If the control fails, something solid must end the first joint's turn on a robot arm. This part hangs from the turning frame and strikes a lug on the base.

- It sits in a socket in the frame, 44 mm bore and 50 mm deep, 242 mm from the joint's axis. An M10 thread, 21 mm deep, goes on from the middle of the socket's floor.
- The lug's upper edge lies 70 mm below the socket's mouth. The casting round the lug comes up to 105 mm below it.
- The drive can push with 7,800 N m; the part must not give way to that.
- A crash at full speed brings about 2.7 kJ. The part may be spoiled, but must absorb it without breaking off, and spare both castings.
- It goes in from below, before the frame is set on the base.
- Yearly need: 1,000, and spares.

The part has to be strong against the drive and soft in a crash, so I want a steel that bends a long way before it breaks. S355 does; a hardened pin would snap or crack the socket.

It is turned from bar to 43.92 mm, a sliding fit, and is 152 mm long. That puts 102 mm below the mouth, overlaps the lug by 32 mm and clears the casting by 3 mm.

The drive's push is 7,800 / 0.242 = 32 kN. At the lug's middle, 86 mm down, it makes 2.8 kN m at the mouth. The section there, with its 11 mm bore, yields fully at 13,900 mm³ × 335 MPa = 4.7 kN m. In a crash, 2.7 kJ / 4.7 kN m = 0.57 rad, so the pin bends by about 33°, or less as the steel hardens.

One long M10 screw holds it from below. Its head sits in an 18 mm counterbore that ends 32 mm below the mouth, so the section that bends keeps the smaller bore.

The model, in CadQuery:

```python
"""Stop pin.  In a crash at full speed it bends by 30 degrees at its socket's mouth, takes up 2.7 kJ, and is renewed.
It is drawn upside down: z = 0 is the socket's mouth, and +z points down to the free end."""

import cadquery as cq

LEAD_IN = 1
WIDE_PLAY = 0.08
CLEARANCE = {3: 3.4, 4: 4.5, 5: 5.5, 6: 6.6, 8: 9, 10: 11, 12: 13.5, 16: 17.5}
STOP_PIN_D = 44
STOP_PIN_LENGTH = 102
STOP_SPIGOT = 50

STOP_PIN_SCREW_M, STOP_PIN_SCREW_GRIP = 10, 82
STOP_PIN_SEAT, STOP_PIN_COUNTERBORE = STOP_PIN_SCREW_GRIP - STOP_SPIGOT, 18

result = (
    cq.Workplane("XY", origin=(0, 0, -STOP_SPIGOT))
    .circle((STOP_PIN_D - WIDE_PLAY) / 2)
    .extrude(STOP_SPIGOT + STOP_PIN_LENGTH)
    .faces("|Z")
    .edges()
    .chamfer(LEAD_IN)
    .faces(">Z")
    .workplane()
    .cboreHole(CLEARANCE[STOP_PIN_SCREW_M], STOP_PIN_COUNTERBORE, STOP_PIN_LENGTH - STOP_PIN_SEAT)
)
```
